A ceramic pressure cell stands on a steel housing, and this part is both its only support and its gas inlet. Take the housing's ledge as height 0.

Requirements:
- Housing: bore Ø20, ledge open within Ø18, rim 0.5 high. The joint is gas-tight and made last, with the cell already attached.
- Cell: alumina plate Ø38, underside at height 6, central hole Ø4.5 × 2.5 deep. The joint is gas-tight, made near 800 °C, and must centre the cell while hot.
- The cell weighs about 35 g.
- Pressure inside runs from vacuum to 5 bar absolute, with room air outside.
- The 0.5 cm³ in the cell must fill within 10 ms at molecular flow.
- Chlorine, CF4 and oxygen plasma pass through.
- Yearly need: 4,000.

Cooling from 800 °C decides the material. Stainless steel shrinks about 10×10⁻⁶ per kelvin more than alumina, or 0.035 mm at the edge of a Ø9 joint, which would strain the ceramic. Kovar stays close to alumina and welds to steel. It is turned from bar and nickel plated against the gases.

The lid, Ø19.95 × 1.5, drops into the housing's bore with a small lead-in. A Ø6 neck separates the lid's weld from the braze, so less heat reaches the ceramic.

At the top, a Ø9 land gives the braze 48 mm². At 5 bar the cell lifts with at most 0.4 MPa × 64 mm² = 26 N, or 0.5 MPa on the braze. A Ø4.4 × 1 pilot centres the plate with 0.05 mm a side; land and pilot are ground together.

The Ø3 × 7 port passes 12.1 × 0.3³/(0.7 + 0.4) = 0.30 l/s, so the port alone would let the cell fill in about 5 ms.

CAD program (OpenSCAD, mm):

```openscad
// Nipple. Its pilot centres the cell while the braze is molten.

$fn = 96;

SLIP = 0.05;
LEAD_IN = 0.2;
LID_SEAT = 20;
LID_T = 1.5;
NECK_D = 6;
NIPPLE_H = 6;
LAND_D = 9;
LAND_T = 0.8;
PORT_D = 3;
PILOT_D = 4.4;
PILOT_H = 1;

lid_r = (LID_SEAT - SLIP) / 2;

module nipple() {
    rotate_extrude()
        polygon([
            // lid, with the lead-in on its lower rim
            [PORT_D / 2, 0],
            [lid_r - LEAD_IN, 0],
            [lid_r, LEAD_IN],
            [lid_r, LID_T],
            // neck
            [NECK_D / 2, LID_T],
            [NECK_D / 2, NIPPLE_H - LAND_T],
            // land
            [LAND_D / 2, NIPPLE_H - LAND_T],
            [LAND_D / 2, NIPPLE_H],
            // pilot
            [PILOT_D / 2, NIPPLE_H],
            [PILOT_D / 2, NIPPLE_H + PILOT_H],
            [PORT_D / 2, NIPPLE_H + PILOT_H]
        ]);
}

nipple();
```
